A round vacuum gauge sits in the control panel of a laboratory oven. This part holds it there from behind.

Depths are from the panel's front face, on the gauge's axis.

- Panel: 1.2 mm sheet with a 58.5 mm hole. The gauge's 66 mm bezel bears on its front.
- Gauge case: 58 mm in diameter, its back at 22 mm. Two M4 studs, 20 mm above and below the axis, end at 32 mm.
- Gauge stem: a 14 mm square to 30 mm, then a taper thread that screws into a manifold whose face is at about 34 mm.
- The gauge is turned into the manifold from the front, with this part already behind the panel.
- Valve bodies stand either side, their nearest corners 39.8 mm from the axis.
- It steadies about 0.4 kg of gauge and manifold.
- Indoors, near room temperature.
- Quantity: 400 a year.

The gauge can be held by pulling its bezel against the panel, so the clamp is a simple bridge. Its two legs stand on the panel's back, and thumb nuts on the gauge's studs draw against its web. It is 1.2 mm 304 stainless, laser-cut and folded to a channel 28 mm wide, and needs no coating.

The legs are 66 mm apart over their outsides, which leaves 2.8 mm between each leg and the case. The web's inner face lies 1.3 mm behind the case. The nuts therefore tighten the bezel on the panel before the web can touch the case.

The gauge has to turn while its thread is screwed home. The 21 mm centre hole clears the 14 mm square, which is 19.8 mm across its corners. The clamp itself can turn with the studs, since its corners swing at 35.8 mm and the valves begin at 39.8 mm. The stud holes are 4.5 mm.

The model, in FreeCAD:

```python
"""Gauge clamp."""

import FreeCAD as App
import Part
from FreeCAD import Vector

ALONG = Vector(1, 0, 0)
SHEET = 1.2
CLEAR_M4 = 4.5
GAUGE_CASE = 58


def folded(corners, start, end, t=SHEET):
    """Bent sheet: its outside corners, anticlockwise in the plane, extruded from start to end."""
    outside = [Vector(start, y, z) for y, z in corners]
    normals = [ALONG.cross(b - a).normalize() for a, b in zip(outside, outside[1:])]
    inside = [p + (m + n) * (t / (1 + m.dot(n))) for p, m, n in zip(outside, normals[:1] + normals, normals + normals[-1:])]
    sheet = prism(outside + inside[::-1], end - start)
    for points, radius in ((inside, t), (outside, 2 * t)):
        middles = [p + ALONG * ((end - start) / 2) for p in points[1:-1]]
        edges = [e for e in sheet.Edges if any(e.CenterOfMass.distanceToPoint(m) < 1e-4 for m in middles)]
        sheet = sheet.makeFillet(radius, edges)
    return sheet


def prism(corners, length):
    section = Part.Face(Part.makePolygon(corners + corners[:1]))
    return section.extrude(ALONG * length)


def holes(shape, places, d, reach=2 * SHEET):
    for place in places:
        shape = shape.cut(Part.makeCylinder(d / 2, 2 * reach, place - Vector(0, 0, reach)))
    return shape


GAUGE_STUDS = (-20, 20)
CLAMP_DEEP = 24.5

y = GAUGE_CASE / 2 + 4
clamp = folded([(-y, -SHEET), (-y, -CLAMP_DEEP), (y, -CLAMP_DEEP), (y, -SHEET)], -14, 14)
clamp = holes(clamp, [Vector(0, 0, -CLAMP_DEEP)], 21)
clamp = holes(clamp, [Vector(0, v, -CLAMP_DEEP) for v in GAUGE_STUDS], CLEAR_M4)

result = clamp
Part.show(result)
```
